Needed: 100 a year of the stem that carries a ball stud above a turning ring and lets the hand's wires out sideways. Depths are below the ball's centre; angles are from the wires' exit.
- Stud: 10 mm shoulder resting at 16 mm, pilot 6.98 × 2.5 mm, then M6 × 1 ending at 29 mm.
- Ring: top at 40.5 mm, 44 mm across, with a recess 28 mm across and 1 mm deep. Three M2.5 threads on a 34 mm circle at 45°, 165° and 285°; a 3 mm dowel at 225°.
- An arm's foot lies level with the ring's top, outside 19.5 mm from the axis. It must not be clamped.
- A fixed tube comes up through the ring and ends in a 12 mm collar, top at 40.3 mm. Six wires, 3.9 mm as a bundle, come up through it. The tube's thin liner hangs on the collar by a flare 7.5 mm across, top at 40.1 mm.
- Two wire clips and a socket are held beside the stem by M2 screws.
- A rubber grommet for a 5.6 mm hole lines the wires' exit. Its flange stands 1 mm out from the stem, and one clip lies against it.
- Peak side load at the ball: 280 N.

The stem is weakest in bending where the wires leave. With a 12 mm stem, a 7 mm bore and a 5.6 mm window 34.5 mm below the ball, 280 × 34.5 / 81 mm³ gives about 120 MPa, before the hole's notch effect. Aluminium 7075 has the reserve for that.

Stem and flange are turned in one piece, so the stud's thread runs true to the pilot. The flange is 2.5 mm thick. Its 27.98 mm pilot drops into the ring's recess, the dowel fixes the angle, and three countersunk screws leave the top clear for wires. Outside 19.2 mm the underside is relieved by 0.3 mm, so the flange seats on the ring and not on the arm's foot.

Below the M6 thread the bore opens to 7 mm for the wires. At the bottom it widens to 12.6 mm and leaves 0.7 mm above the fixed collar and 0.5 mm above the liner's flare, since this part turns and the tube does not. Over that recess only 1.6 mm of metal joins stem and flange; this is the most doubtful section, to be tested at peak load. Three M2 threads in the flange hold clips and socket.

The model, in build123d:

```python
"""Column foot. The column's stem on a flange that is screwed to the top ring; the wires' window is on X."""

from math import cos, radians, sin
from build123d import *

LEAD_IN = 0.3
EDGE = 0.5
DOWEL_D = 3
DOWEL_FREE = DOWEL_D + 0.02
ARM_FOOT = 19.5
RING_OUT, RING_GAP = 44, 0.5
RING_TOP, RING_HEIGHTS = -40.5, (8.5, 16, 16)
RING_TOPS = [RING_TOP - sum(RING_HEIGHTS[:k]) - k * RING_GAP for k in range(3)]
COLUMN_D, COLUMN_TOP, FLANGE_H, FLANGE_EDGE, FLANGE_SEAM = 12, -16, 2.5, 1, 0.3
FLANGE_TOP = RING_TOP + FLANGE_H
FLANGE_PILOT_D, FLANGE_PILOT_H, FLANGE_RECESS, FLANGE_BORE, FLANGE_BORE_TOP = 28, 0.8, 1, 7, -30.5
FLANGE_PCD = 34
FLANGE_SCREWS = (30, 150, 270)
FLANGE_DOWEL = 210
FLANGE_HOLE, SUNK_HEAD_D = 2.7, 5.6  # ISO 10642 M2.5
STUD_D = 6
STUD_PILOT_D = 7
STUD_PILOT_L = 2.5
STUD_RUN_OUT = 1.7
WINDOW_ANGLE = 345
WINDOW_D = 5.6
WINDOW_RISE = 3.5
GROMMET_LIP = 1
CLIP_W = 4.4
CLIP_SCREW = 6
LOOP_CLIP = (12.5, 150)
WRIST_PLUG_AT = (2, 11.8)
SOCKET_EAR = (-3, -5.5)
SEAT_SLIP = 0.02
BEARING_TOPS = [RING_TOP - FLANGE_RECESS, *RING_TOPS[1:]]
COLLAR_H = 1.2
COLLAR_ROOM = 0.7


def polar(r, angle, about=(0, 0)):
    return about[0] + r * cos(radians(angle)), about[1] + r * sin(radians(angle))


UP = (Align.CENTER, Align.CENTER, Align.MIN)


def turn_profile(points):
    """Revolves (r, z) about Z, inside a BuildPart."""
    with BuildSketch(Plane.XZ) as section:
        Polygon(*points, align=None)
    revolve(section.sketch, axis=Axis.Z)


def radial(angle, r, z):
    """A plane at that place whose Z points away from the wrist's axis."""
    return Plane(origin=(*polar(r, angle), z), x_dir=(*polar(1, angle + 90), 0), z_dir=(*polar(1, angle), 0))


def flange_holes(heading):
    """The places of the flange's screws and of its dowel, for a piece whose X points that way."""
    return [polar(FLANGE_PCD / 2, angle - heading) for angle in FLANGE_SCREWS], polar(FLANGE_PCD / 2, FLANGE_DOWEL - heading)


STUD_PILOT_END = COLUMN_TOP - STUD_PILOT_L
STUD_THREAD_TOP = STUD_PILOT_END - STUD_RUN_OUT
TUBE_COLLAR = BEARING_TOPS[0]
TUBE_TOP = TUBE_COLLAR + COLLAR_H
WINDOW_Z, COLLAR_ROOF, PILOT_UNDER, PILOT_R = FLANGE_TOP + WINDOW_RISE, TUBE_TOP + COLLAR_ROOM, RING_TOP - FLANGE_PILOT_H, (FLANGE_PILOT_D - SEAT_SLIP) / 2
FOOT_ABOVE = [(COLUMN_D / 2 - EDGE, COLUMN_TOP), (COLUMN_D / 2, COLUMN_TOP - EDGE), (COLUMN_D / 2, FLANGE_TOP), (RING_OUT / 2 - FLANGE_EDGE, FLANGE_TOP), (RING_OUT / 2, FLANGE_TOP - FLANGE_EDGE)]
FOOT_BELOW = [(PILOT_R - LEAD_IN, PILOT_UNDER), (PILOT_R, PILOT_UNDER + LEAD_IN), (PILOT_R, RING_TOP), (ARM_FOOT - LEAD_IN, RING_TOP), (ARM_FOOT - LEAD_IN, RING_TOP + FLANGE_SEAM), (RING_OUT / 2, RING_TOP + FLANGE_SEAM)]
FOOT_ROOF = [(COLUMN_D / 2 + LEAD_IN, PILOT_UNDER), (COLUMN_D / 2 + LEAD_IN, COLLAR_ROOF)]
FOOT_PILOT = [(STUD_PILOT_D / 2 + LEAD_IN, COLUMN_TOP), (STUD_PILOT_D / 2, COLUMN_TOP - LEAD_IN), (STUD_PILOT_D / 2, STUD_THREAD_TOP)]
WINDOW_CLIP_X = COLUMN_D / 2 + GROMMET_LIP + CLIP_W / 2  # against the grommet's flange
FLANGE_CLIPS = [Pos(WINDOW_CLIP_X, 0, FLANGE_TOP), Pos(*polar(*LOOP_CLIP), FLANGE_TOP) * Rot(0, 0, LOOP_CLIP[1] + 90)]
FLANGE_SOCKET = Pos(*WRIST_PLUG_AT, FLANGE_TOP) * Rot(0, 0, 180)
CLIP_HOLES = [*[clip * Pos(0, -CLIP_SCREW) for clip in FLANGE_CLIPS], FLANGE_SOCKET * Pos(*SOCKET_EAR)]

with BuildPart() as foot:
    bore = [(STUD_D / 2, STUD_THREAD_TOP), (STUD_D / 2, FLANGE_BORE_TOP), (FLANGE_BORE / 2, FLANGE_BORE_TOP), (FLANGE_BORE / 2, COLLAR_ROOF)]
    turn_profile([*FOOT_ABOVE, *FOOT_BELOW[::-1], *FOOT_ROOF, *bore[::-1], *FOOT_PILOT[::-1]])
    with Locations(radial(0, 0, WINDOW_Z)):
        Cylinder(WINDOW_D / 2, COLUMN_D, align=UP, mode=Mode.SUBTRACT)
    screws, dowel = flange_holes(WINDOW_ANGLE)
    with Locations(*[(*at, FLANGE_TOP) for at in screws]):
        CounterSinkHole(FLANGE_HOLE / 2, SUNK_HEAD_D / 2, FLANGE_H, 90)
    with Locations((*dowel, FLANGE_TOP)):
        Hole(DOWEL_FREE / 2)
    with Locations(*CLIP_HOLES):  # tapped M2
        Hole(1)

result = foot.part
```
